- Two of these enclose the camera head under an inspection carriage. They must come off downwards, one at a time, once the bottom plate is removed, without disturbing the cameras.
- Datum: the head's centre, and the underside of its bottom plate.
- Two posts, 25 mm wide along x, have outer faces at y = ±80. Each has M3 threads at x = 0, heights 18, 73 and 128.
- Bottom plate: top at height 4, edges at x = ±87, y = ±85. The carriage's floor is at 155.5.
- Equipment and leads inside reach x = ±76 and y = ±79.8.
- Body panels above leave 168 mm across y.
- A 40 mm fan with a 37.4 mm bore needs a free air path low in the walls. About 13 W is released inside.
- A person may push here with 150 N. Damp air, IP20.
- 120 a year.

Both halves can be one part if each laps the other. The shell is a U of 1.5 mm 5052-H32 with two bends. One leg stands at 83 mm from the centre, the other one sheet thickness nearer. Turned half round, the second shell lays its outer leg over the first one's inner leg.

The legs run 9 mm past the middle, so the seam overlaps by 18 mm. Three 3.4 mm holes in each leg line up at the posts, and one row of M3 screws clamps both sheets. The inner leg bears on the post, which backs the seam when someone pushes.

The corners have a 10 mm outside radius. The height leaves 0.3 mm at the bottom plate and at the floor, and the width of 166 mm fits between the body panels.

Eighteen slots, 15 x 4 mm, sit low in the end wall. They open about 1,000 mm² a shell, so the pair has nearly twice the fan's bore. Powder coat finishes it after bending.

The model, in build123d:

```python
"""Head shell. Half of the sensor head. Its outer leg laps over the inner leg of the other half."""

from build123d import *

SKIN, GAP = 1.5, 0.3
UNDER_Z = 154
HEAD_X, HEAD_Y, HEAD_R, HEAD_SEAM = 85, 83, 10, 9
HEAD_SCREW_Z = (18, 73, 128)
HEAD_SLOT, HEAD_SLOT_PITCH, HEAD_SLOT_Z = (15, 4), (19, 7.5), 25.5
FLOOR_Z = UNDER_Z + SKIN
HEAD_PLATE_T = 4
CLEAR = {3: 3.4, 4: 4.5, 5: 5.5, 6: 6.6, 8: 8.2}
DOWN = (Align.CENTER, Align.CENTER, Align.MAX)
Y = Vector(0, 1, 0)
Z = Vector(0, 0, 1)
CUT = Mode.SUBTRACT


def at(point, axis=Z):
    """A place whose z points along axis: out of a hole, or from a screw's tip to its head."""
    return Plane(point, z_dir=axis).location


def drilled(places, diameter, depth):
    with Locations(*places):
        Cylinder(diameter / 2, depth, align=DOWN, mode=CUT)


def folded(corners, radius, thickness, plane):
    """The section of a folded sheet, through the corners of its middle line, with that inside radius."""
    with BuildSketch(plane) as section:
        with BuildLine():
            FilletPolyline(*corners, radius=radius + thickness / 2)
        trace(line_width=thickness)
    return section.sketch


HEAD_FOLD = ([(-HEAD_SEAM, SKIN / 2 - HEAD_Y), (HEAD_X - SKIN / 2, SKIN / 2 - HEAD_Y), (HEAD_X - SKIN / 2, HEAD_Y - 1.5 * SKIN), (-HEAD_SEAM, HEAD_Y - 1.5 * SKIN)],
             HEAD_R - SKIN, SKIN, Plane.XY.offset(HEAD_PLATE_T + GAP))

with BuildPart() as shell:
    extrude(folded(*HEAD_FOLD), FLOOR_Z - HEAD_PLATE_T - 2 * GAP, dir=Z)
    with BuildSketch(Plane.YZ.offset(HEAD_X)):
        with Locations((0, HEAD_SLOT_Z)), GridLocations(*HEAD_SLOT_PITCH, 6, 3):
            SlotOverall(*HEAD_SLOT)
    extrude(amount=-SKIN, mode=CUT)
    drilled([at((0, HEAD_Y, z), Y) for z in HEAD_SCREW_Z], CLEAR[3], 2 * HEAD_Y)

result = shell.part
```
